One washer has to do two jobs on a robot, five pieces in each, 3,000 a year.

Four of them clamp bearing rings on Ø40 pins. The ring's end face runs from Ø40 to Ø50 and stands 0.5 mm proud of the pin, which has an M10 thread in its centre. Outside Ø64 the bearing's fixed outer ring begins. The cage runs between the two rings: the bearing, a 30208, allows nothing wider than Ø49 against this face. A cover leaves 9.75 mm above the ring's face for everything, fastener included. Clamping force is about 20 kN.

The fifth keeps a loose steel peg in its socket. Its M10 thread lies 60 mm from the peg's axis, level with the peg's shoulder. That shoulder is a ring from Ø67.2 to Ø74.9; the washer must lap over it without touching the neck inside. Only the peg's weight and shaking act there.

The peg and the cage set the diameter. From 60 mm away, the washer's edge must come nearer than 37.4 mm to the peg's axis but stay outside 33.6, which means an outside between about 45 and 52.8 mm. Ø52 would lap the shoulder by 3.4 mm, but on the pins it would be 3 mm wider than the Ø49 that the cage allows, and could rub or pinch the cage. So I take Ø48: it laps the peg's shoulder by 1.4 mm, 0.9 of that with its flat face inside the chamfer, and clears the neck by 2.4. On the pins it covers the bearing ring's face to within 1 mm of its rim, and stays 8 mm inside the outer ring and 0.5 mm inside the cage's limit all round.

Under the cover a normal screw head would not fit on a stout washer. So the M10 screw is countersunk: at 8 mm thick the washer takes the Ø22.4 head flush, keeps 2.3 mm of straight hole under the cone and leaves 1.75 mm to the cover. The thickness also lets it bridge the gap over the pin's end without dishing.

C45, turned and countersunk in one go, then faced to thickness.

The part in OpenSCAD (millimetres):

```openscad
// Pin washer.

$fn = 96;

CLEAR = 11;  // clearance hole for M10
SUNK_HEAD = 22.4;
WASHER_THICK = 8;
outside = 48;  // the cage of a 30208 allows the pin washer 49
edge = 0.5;

r = CLEAR / 2;
out = outside / 2;

COUNTERSINK = [
    [SUNK_HEAD / 2, WASHER_THICK],
    [r, WASHER_THICK - (SUNK_HEAD - CLEAR) / 2]
];

PIN_WASHER = concat([
    [r, 0],
    [out - edge, 0],
    [out, edge],
    [out, WASHER_THICK - edge],
    [out - edge, WASHER_THICK]
], COUNTERSINK);

rotate_extrude()
    polygon(PIN_WASHER);
```
